This part carries a load cell on the end of a press cylinder's hollow rod. From the end face of the 36 mm rod, which a chamfer leaves 34.9 mm across, an M32 x 1.5 thread runs 18 mm down, and a 30 mm bore lies between 21 and 26 mm down. The load cell is 56 mm in diameter, has a 36 mm recess 3 mm deep underneath, round a 13 mm hub that ends level with its face, and is held by eight M4 screws on a 46 mm circle that reach 6.5 mm below its face. Its socket points down the middle; a plug 10 mm across on a thin lead must pass up from the rod to meet it. Thrust is 10.78 kN, 16.2 kN at peak, and the joint with the rod is tightened to 60 N m. Production is 300 a year, for dry indoor use.

Threads don't centre well, so below the M32 thread I add a plain pilot, 29.96 mm across, that fits the rod's 30 mm bore. Above, a 35.96 mm pilot, 2 mm high, locates the load cell without reaching the bottom of its recess.

The thrust goes through the flange's face onto the rod's end, a ring of about 153 mm² between the thread and the rod's chamfer: 70 MPa, or 106 at the peak. The 60 N m clamps the same ring with about 13.6 kN, at a friction of 0.12, and adds 89 MPa: 159 in all, or 195 at the peak. Normalised C45 yields at about 305 MPa, so it takes that and holds its thread when the joint is opened for service.

The flange is 56 mm across to match the cell and 12 mm thick, with eight M4 holes right through. A 14 mm bore lets the plug pass and clears the load cell's 13 mm hub. A 5 mm hole in the rim takes a hook spanner for the 60 N m, so the outside can stay round. It is turned from bar, then drilled and blackened.

The part in CadQuery (millimetres):

```python
"""Head flange."""

import cadquery as cq

LEAD_IN = 0.5
FINE_PITCH = 1.5
STUB_D = 32
STUB_L = 16
STUB_RELIEF = 3
STUB_PILOT_D, STUB_END, PILOT_PLAY = 30, 25, 0.04  # centres the head in the rod
HEAD_HOOK_D = 5
HEAD_HOOK_DEPTH = 5
HEAD_HOOK_ANGLE = 112.5
HEAD_BORE = 14  # takes the load cell's plug
HEAD_D = 56
HEAD_T = 12
CELL_PILOT_D = 36
CELL_PILOT_H = 2
CELL_PCD = 46
CELL_SCREWS = 8


def head_profile():
    """Corners (diameter, z) of the turned outline."""
    neck, end, pilot, top = STUB_D - 1.6 * FINE_PITCH, STUB_PILOT_D - PILOT_PLAY, CELL_PILOT_D - PILOT_PLAY, HEAD_T + CELL_PILOT_H
    return [(HEAD_BORE, -STUB_END), (end, -STUB_END), (end, -STUB_L), (STUB_D, 1 - STUB_L), (STUB_D, -STUB_RELIEF), (neck, -STUB_RELIEF), (neck, 0),
            (HEAD_D, 0), (HEAD_D, HEAD_T), (pilot, HEAD_T), (pilot, top), (HEAD_BORE, top)]


flange = (
    cq.Workplane("XZ")
    .polyline([(d / 2, z) for d, z in head_profile()])
    .close()
    .revolve(360, (0, 0), (0, 1))
    # both edges of the stub's end, the rim of the head, the outer edge of the cell's pilot
    .faces("<Z").edges("%CIRCLE").chamfer(LEAD_IN)
    .edges("%CIRCLE").edges(cq.selectors.RadiusNthSelector(-1)).chamfer(LEAD_IN)
    .faces(">Z").edges("%CIRCLE").edges(cq.selectors.RadiusNthSelector(-1)).chamfer(LEAD_IN)
)

cell_screws = (
    cq.Workplane("XY")
    .polarArray(CELL_PCD / 2, 0, 360, CELL_SCREWS)
    .circle(4 / 2)
    .extrude(HEAD_T)
)

hook_hole = (
    cq.Workplane("YZ", origin=(HEAD_D / 2, 0, HEAD_T / 2))
    .circle(HEAD_HOOK_D / 2)
    .extrude(-HEAD_HOOK_DEPTH)
    .rotate((0, 0, 0), (0, 0, 1), HEAD_HOOK_ANGLE)
)

result = flange.cut(cell_screws).cut(hook_hole)
```
